Our processor module gives off 10 W through a flat metal spreader, 76 x 64 mm, and needs a heat sink on top of it; 150 a year.

From the spreader's centre, its four M3 threads are at ±30 mm along the 76 mm side and ±28.5 mm along the 64 mm side. They are 6 mm deep. Cables pass 40 mm above the spreader's face, and nothing else limits the height.

A fan blows along the 76 mm side. In the worst case the air arrives at 50 °C, and the sink should stay under 80 °C. Count on a modest 20 W/m²K from the air stream. The module stands upright in the computer, so the sink hangs from its screws, and weight should stay low. The air is filtered and dry.

With 30 K to spend on 10 W, a small finned aluminium block is enough. At 150 a year it is sawn from extruded 6063 profile, drilled in four places and black anodised. The fins run along the 76 mm side, with the air.

Nine fins, 1.6 mm thick at 6 mm pitch, stand 16 mm above a 4 mm base. Their faces and the base between them give about 0.025 m². At 20 W/m²K the rise is 10 / (20 x 0.025) = 20 K, so the sink runs near 70 °C.

The fins take up the middle 49.6 mm of the width. That leaves a flat strip of 7.2 mm along each side, where the screw heads sit clear of the fins and a driver reaches them straight. The holes are 3.4 mm. Overall height is 20 mm, half of the room, and the mass is about 0.1 kg.

CAD program (FreeCAD, mm):

```python
"""Heat sink."""

import FreeCAD as App
import Part
from FreeCAD import Vector

M3_CLEAR = 3.4
SINK_L, SINK_W, SINK_H, SINK_BASE, FIN_T, FIN_PITCH, FINS = 76, 64, 20, 4, 1.6, 6, 9
SINK_SCREWS = [(x, y) for x in (-30, 30) for y in (-28.5, 28.5)]

base = Part.makeBox(SINK_L, SINK_W, SINK_BASE, Vector(-SINK_L / 2, -SINK_W / 2, 0))

fins = []
for i in range(FINS):
    y = (i - (FINS - 1) / 2) * FIN_PITCH
    fins.append(Part.makeBox(SINK_L, FIN_T, SINK_H, Vector(-SINK_L / 2, y - FIN_T / 2, 0)))

sink = base.multiFuse(fins).removeSplitter()

for x, y in SINK_SCREWS:
    sink = sink.cut(Part.makeCylinder(M3_CLEAR / 2, SINK_BASE, Vector(x, y, 0)))

result = sink
Part.show(result)
```
